- Closes the side of a machine frame between its beam and the exhaust hoses, and carries a decorative panel.
- Datum: the rear leg's centre, and the floor.
- Four legs, 80 mm wide, at 0, 965, 1930 and 2895 mm, with flush outer faces. Each has M4 threads at heights 500 and 700.
- The beam's underside is at 720 mm. Two exhaust hoses pass below, their tops at 445 mm.
- Corner covers end at -40 mm and begin again at 2978 mm.
- The decorative panel weighs 12 kg and covers heights 475 to 730. It takes M5 screws from behind at 182.5, 832.5, 1482.5, 2132.5 and 2782.5 mm, at heights 524.5 and 680.5.
- It gets kicked and bumped by trolleys.
- 150 a year.

This is a long cover with little load: 12 kg on ten screws is about 12 N each. One 1.5 mm DC01 sheet, 2990 mm long, spans all four legs without a joint. It is laser cut, folded and powder coated.

Its top ends 1 mm under the beam and its lower edge is at 452 mm, 7 mm above the hoses.

A bare lower edge would be sharp and would buckle when kicked, so it is turned in by 18 mm. A continuous flange would run into the legs. It is therefore three lengths of 879 mm, each with 3 mm to spare at both ends in the 885 mm between legs. That leaves 353 mm of the edge bare: across the legs, and for 39 mm past the last one. Burrs and square corners could cut someone there, so all cut edges are deburred before coating and the two lower corners are rounded to 5 mm.

Eight 8 mm holes are for the leg screws, with 15 mm washers under the heads, and the decorative panel hides them. Legs welded over a length of 2895 mm can easily stand 1 or 2 mm out. Holes of 4.5 mm would leave an M4 screw only 0.25 mm each way and would not all meet their threads; these leave it 2 mm. Ten more 8 mm holes are for that panel's screws, which come from behind, also with 15 mm washers under the heads. The panel's threads are in bars welded into it over a length of 2600 mm, which can stand 1 mm out. Holes of 5.5 mm would leave an M5 screw only 0.25 mm each way; these leave it 1.5 mm. The panel therefore has to go on after the skirt.

CAD program (CadQuery, mm):

```python
"""Far skirt. x = 0 is 1510 mm ahead of the rear leg's centre, y = 0 is the legs' outer face with +y outward, and z = 0 is the floor."""

import cadquery as cq

SCREW_HOLE = 8  # for M4 and M5 screws with 15 mm washers: welded legs and bars stand a little out of place
SHEET = 1.5
BEAM_REAR = -1550
BEAM_UNDER = 720
LEG_W = 80
LEG_PITCH = 965
LEG_X = [BEAM_REAR + LEG_W / 2 + i * LEG_PITCH for i in range(4)]
SKIRT_REAR, SKIRT_FRONT, SKIRT_UNDER, SKIRT_SCREW_Z = -1526, 1464, 452, (500, 700)  # the leg screws lie behind the decorative panel, whose sizes are named BLUE and STAY
BLUE_X = -27.5
BLUE_Z = 602.5
STAY_PITCH = 650
STAY_SCREW_Z = 78

skirt_bottom = SKIRT_UNDER + 2 * SHEET
skirt = (
    cq.Workplane("XY", origin=(SKIRT_REAR, 0, skirt_bottom))
    .box(SKIRT_FRONT - SKIRT_REAR, SHEET, BEAM_UNDER - 1 - skirt_bottom, centered=False)
    .faces("<Z").edges("|Y").fillet(5)  # the lower corners, where the edge is bare; deburr all cut edges
)

# folded lips between the legs, with an inside radius of SHEET
for x in LEG_X[:-1]:
    lip = (
        cq.Workplane("YZ", origin=(x + LEG_W / 2 + 3, 0, 0))
        .moveTo(-18, SKIRT_UNDER)
        .lineTo(-SHEET, SKIRT_UNDER)
        .tangentArcPoint((SHEET, SKIRT_UNDER + 2 * SHEET), relative=False)
        .lineTo(SHEET, SKIRT_UNDER + 10)
        .lineTo(0, SKIRT_UNDER + 10)
        .lineTo(0, SKIRT_UNDER + 2 * SHEET)
        .tangentArcPoint((-SHEET, SKIRT_UNDER + SHEET), relative=False)
        .lineTo(-18, SKIRT_UNDER + SHEET)
        .close()
        .extrude(LEG_PITCH - LEG_W - 6)
    )
    skirt = skirt.union(lip)

skirt = (
    skirt.copyWorkplane(cq.Workplane("XZ"))
    .pushPoints([(x, z) for x in LEG_X for z in SKIRT_SCREW_Z])
    .hole(SCREW_HOLE)
    .copyWorkplane(cq.Workplane("XZ", origin=(BLUE_X, 0, BLUE_Z)))
    .rarray(STAY_PITCH, 2 * STAY_SCREW_Z, 5, 2)
    .hole(SCREW_HOLE)
)

result = skirt
```
